Needed: the right half of a toy dinosaur's swaying tail end, 100,000 a year. It has no drive and must hang loose enough to follow each wag.

Datum: the hinge's centre; y rearward, z up, x across from the seam. The hinge's axis lies in the seam's plane, its top leaning 30 degrees rearward. Along it stand two pegs, one up and one down, 5.6 mm thick from 15.2 to 18 mm out, each on an 8 mm shoulder. They belong to the section in front and cannot be sprung apart, so the two halves must close round them. That section is 44 mm wide and about 29 mm high at the hinge, and its end reaches 5 mm behind the axis, inside the tail.

The left half has three screw posts, 5.4 mm thick, at (y, z) = (17, 3), (9, -12) and (84, 6.5). They end at x = 3 and 3 on the left, and 1.5 mm on the right. Tapping screws of 2.6 × 10 mm, with 4.9 mm heads, go into them from the right. The tail may reach 145 mm behind the hinge. A child may pull its end with 67 N.

As the halves must close round the pegs, I part the tail upright through the hinge's axis. Each half then holds half of both ears, and the mould opens sideways with no slide.

The bore is 6.1 mm on a 5.6 mm peg. That half millimetre lets the tail sway freely. It ends blind, 18.4 mm out, so a roof of 1.3 mm ties the ear together over the peg. Webs carry the ears into the wall.

At 130 mm long, a 67 N pull puts 67 × 130/33 = 264 N on each ear and tries to open the seam there. Two of the three screws therefore sit near the hinge. This half has the wells: the front two bosses cross the seam by 3.8 mm and the rear one stops 0.7 mm short, so that each sockets 0.8 mm over the left half's post.

It is an ABS moulding, 1.6 mm thick and hollow almost to the end, which keeps the tail light. Shallow rings and low spines decorate it.

The part in CadQuery (millimetres):

```python
"""Tail tip right."""

import math
import cadquery as cq
from cadquery import Vector

WALL = 1.6
DRAFT = 0.015  # mm a mm, on pads and side walls
PIN_DRAFT = 0.01  # on bosses and ribs and in wells
GAP = 0.15  # between pieces that only meet
CLEAR = 3
POST_D = 5.4
WELL_D = 5.6
WELL_BOSS = 8.4
WELL_FLOOR, SOCKET = 1.8, 0.8
LEAN = 30
SPINE = [(-9, -4), (-6, 1.5, 1), (5, 7, 1.5), (9, -4)]
GROOVE_DEPTH = 0.3
TAIL_PEG, EAR_D, TIP_PLAY = 5.6, 11, 0.5  # the tip hangs loose, so that it sways
ROOT_PEG_Z = (13.5, 18)
TIP_EAR_Z = (15.3, 19.7)
TAIL_TIP = [(-14, 21.6, 6, 15, 23, 27, 7.6), (0, 20.4, 6, 14.5, 22.5, 26.5, 1.2), (12, 17.5, 5.5, 12.5, 20.5, 24.5, -2), (30, 15, 5, 10, 16.5, 20, -3.5),
            (60, 12, 4, 7.5, 12.5, 15, -1), (90, 9, 3.5, 5.5, 9, 10.5, 9), (115, 6.5, 2.8, 4, 5.5, 6.5, 23), (130, 4.4, 2.2, 3, 4.2, 4.8, 34)]
TIP_ROOM_END, TIP_SCREWS, TIP_RINGS = 126.5, [(17, 3, 3), (9, -12, 3), (84, 6.5, -1.5)], (42, 66, 98)  # a screw beside each ear
TIP_SPINES = [(34, 11), (62, 11.5), (88, 17.5)]


def inset(corners, by):
    """Corners (a, b, radius) with each edge moved inward: by is one size, or one for each edge."""
    points = [Vector(*c[:2]) for c in corners]
    hand = math.copysign(1, sum(p.cross(q).z for p, q in zip(points, points[1:] + points[:1])))
    by = by if isinstance(by, list) else [by] * len(points)
    moved = []
    for k, corner in enumerate(corners):
        a, b = (points[k] - points[k - 1]).normalized(), (points[(k + 1) % len(points)] - points[k]).normalized()
        turn = a.cross(b).z * hand
        spot = points[k] + (b * by[k - 1] - a * by[k]) * (1 / turn)
        radius = max(corner[2] - math.copysign(1, turn) * min(by[k - 1], by[k]), 0.2) if corner[2:] and corner[2] else 0
        moved.append((spot.x, spot.y, radius))
    return moved


def outline(corners, x, by=0):
    """A closed line through corners in y and z, each rounded by its radius. The first corner is sharp."""
    corners = inset(corners, by)
    points = [Vector(*c[:2]) for c in corners]
    line = cq.Workplane("YZ", origin=(x, 0, 0)).moveTo(points[0].x, points[0].y)
    for k in range(1, len(points)):
        spot, radius = points[k], corners[k][2]
        if not radius:
            line = line.lineTo(spot.x, spot.y)
            continue
        a, b = (points[k - 1] - spot).normalized(), (points[(k + 1) % len(points)] - spot).normalized()
        half = a.getAngle(b) / 2
        reach = radius / math.tan(half)
        start, end = spot + a * reach, spot + b * reach
        middle = spot + (a + b).normalized() * (radius / math.sin(half) - radius)
        line = line.lineTo(start.x, start.y).threePointArc((middle.x, middle.y), (end.x, end.y))
    return line.close().val()


def pad(corners, root, tip):
    """An outline drawn from its root to its tip, with draft."""
    wires = [outline(corners, root), outline(corners, tip, abs(tip - root) * DRAFT)]
    return cq.Workplane(obj=cq.Solid.makeLoft(wires, True))


def both_sides(half):
    return half + [(-c[0], *c[1:]) for c in half[::-1] if c[0]]


def turned(steps, at):
    """A round solid along x through steps (height, diameter), standing at a place in y and z."""
    points = [(steps[0][0], 0), *((high, d / 2) for high, d in steps), (steps[-1][0], 0)]
    return cq.Workplane("XY", origin=(0, *at)).polyline(points).close().revolve(360, (0, 0, 0), (1, 0, 0))


def well_boss(at, joint, mouth):
    """The boss round a screw well, with a socket for the other half's post."""
    tip = joint - SOCKET
    boss = turned([(tip, WELL_BOSS), (mouth, WELL_BOSS + 2 * PIN_DRAFT * (mouth - tip))], at)
    return boss.cut(turned([(joint - 2, POST_D + 2 * GAP), (joint, POST_D + 2 * GAP)], at))


def well(at, joint, mouth, hole=CLEAR):
    """The room for a screw and its driver."""
    seat = joint + WELL_FLOOR
    return turned([(joint - 0.5, hole), (seat, hole), (seat, WELL_D), (mouth, WELL_D + 2 * PIN_DRAFT * (mouth - seat))], at)


def behind(point, normal):
    """All that lies behind a plane."""
    return cq.Workplane(cq.Plane(origin=point, normal=normal)).rect(900, 900).extrude(-450)


def evenly(rows, count):
    """Rows at even steps, on curves that pass through the given ones and never overshoot them."""
    steps = [math.hypot(b[0] - a[0], max(abs(q - p) for p, q in zip(a[1:], b[1:]))) for a, b in zip(rows, rows[1:])]
    rates = [[(q - p) / h for p, q in zip(a, b)] for a, b, h in zip(rows, rows[1:], steps)]
    slopes = [rates[0], *([2 * p * q / (p + q) if p * q > 0 else 0 for p, q in zip(a, b)] for a, b in zip(rates, rates[1:])), rates[-1]]
    out = []
    for i in range(count):
        s, k = i * sum(steps) / (count - 1), 0
        while k < len(steps) - 1 and s > steps[k]:
            s, k = s - steps[k], k + 1
        t, h = s / steps[k], steps[k]
        out.append([(1 + 2 * t) * (1 - t) ** 2 * a + t * (1 - t) ** 2 * h * p + t * t * (3 - 2 * t) * b + t * t * (t - 1) * h * q
                    for a, b, p, q in zip(rows[k], rows[k + 1], slopes[k], slopes[k + 1])])
    return out


def skin(rows, by):
    """A smooth half body along y through rows (y, half width, side, bevel x, bevel height, crown, shift), moved inward by a size. It reaches past its parting."""
    lean, past, soft = 0.035, 3, (0.42, 0.16, 0.6, 0.16, 0.42)
    sections = []
    for y, wide, side, bevel_x, bevel, crown, shift in rows:
        half = [(wide + lean * past, -past), (wide - lean * side, side), (bevel_x, bevel), (0, crown)]
        sections.append([Vector(a + shift, b) for a, b in both_sides(half)])
    wires = []
    for k, section in enumerate(sections):
        before, after = max(k - 1, 0), min(k + 1, len(rows) - 1)
        walls = []
        for i in range(6):
            way = (section[i + 1] - section[i]).normalized()
            drift = (sections[after][i] + sections[after][i + 1] - sections[before][i] - sections[before][i + 1]) * 0.5
            walls.append(by * math.hypot(1, way.cross(drift).z / (rows[after][0] - rows[before][0])))
        p = [Vector(b, rows[k][0], a) for a, b, _ in inset([(c.x, c.y) for c in section], walls + [-by])]
        edges, last = [], p[0]
        for i, share in enumerate(soft, 1):
            start, end = p[i] + (p[i - 1] - p[i]) * share, p[i] + (p[i + 1] - p[i]) * share
            edges += [cq.Edge.makeLine(last, start), cq.Edge.makeBezier([start, p[i], end])]
            last = end
        wires.append(cq.Wire.assembleEdges(edges + [cq.Edge.makeLine(last, p[6]), cq.Edge.makeLine(p[6], p[0])]))
    return cq.Workplane(obj=cq.Solid.makeLoft(wires))


def tip_body(by=0):
    end = (TIP_ROOM_END + 4 * (WALL - by)) if by else TAIL_TIP[-1][0] - 0.5
    return skin(evenly(TAIL_TIP, 14), by).intersect(behind((0, end, 0), (0.05 if by else 0.2, 1, 0)))


def hinged(part):
    """A part drawn upright, leaned over to the hinge's axis."""
    return part.rotate((0, 0, 0), (1, 0, 0), -LEAN)


left_half = behind((0, 0, 0), (-1, 0, 0))
mid_wall = tip_body(WALL / 2)
inner, outer = TIP_EAR_Z

# segment lines
rings = cq.Workplane("XY").pushPoints([(14.5, y) for y in TIP_RINGS]).box(31, 1, 80)
tip = tip_body().cut(rings.cut(tip_body(GROOVE_DEPTH)))

for y, root in TIP_SPINES:
    tip = tip.union(pad([(y + c[0], root + c[1] + c[0] * (y - 40) / 100, *c[2:]) for c in SPINE], -0.5, 1.1))
tip = tip.cut(tip_body(WALL))

# webs tie the ears to the wall
long, wide, widening = EAR_D / 2 + 2, outer - inner - 0.25, 2 * 23 * PIN_DRAFT
webs = (
    cq.Workplane("YZ", origin=(-1, EAR_D / 4 - 1, (inner + 0.25 + outer) / 2))
    .rect(long, wide)
    .workplane(offset=23)
    .rect(long + widening, wide + widening)
    .loft(ruled=True)
    .mirror("XY", union=True)
)
tip = tip.union(hinged(webs).intersect(mid_wall))

# the mouth, square to the hinge
lean = math.radians(LEAN)
tip = tip.cut(behind((0, 0, 0), (-0.06, math.cos(lean), -math.sin(lean))))

ears = (
    cq.Workplane("XZ")
    .polyline([
        (0, inner),
        (EAR_D / 2 - 1.2, inner),
        (EAR_D / 2, inner + 1),
        (EAR_D / 2, outer - 0.8),
        (EAR_D / 2 - 1, outer),
        (1, outer + 0.3),
        (0, outer + 0.3),
    ])
    .close()
    .revolve(360, (0, 0, 0), (0, 1, 0))
    .mirror("XY", union=True)
)
tip = tip.union(hinged(ears))

# Blind at both ends: the roof ties each half ear together.
bore = cq.Workplane("XY").cylinder(2 * (ROOT_PEG_Z[1] + 0.4), (TAIL_PEG + TIP_PLAY) / 2)
tip = tip.cut(hinged(bore)).intersect(left_half)

# bosses, trimmed where they would break out of the body
outside = left_half.cut(mid_wall)
for y, z, joint in TIP_SCREWS:
    tip = tip.union(well_boss((y, z), -joint, 30).cut(outside))
for y, z, joint in TIP_SCREWS:
    tip = tip.cut(well((y, z), -joint, 30))

result = tip.mirror("YZ")
```
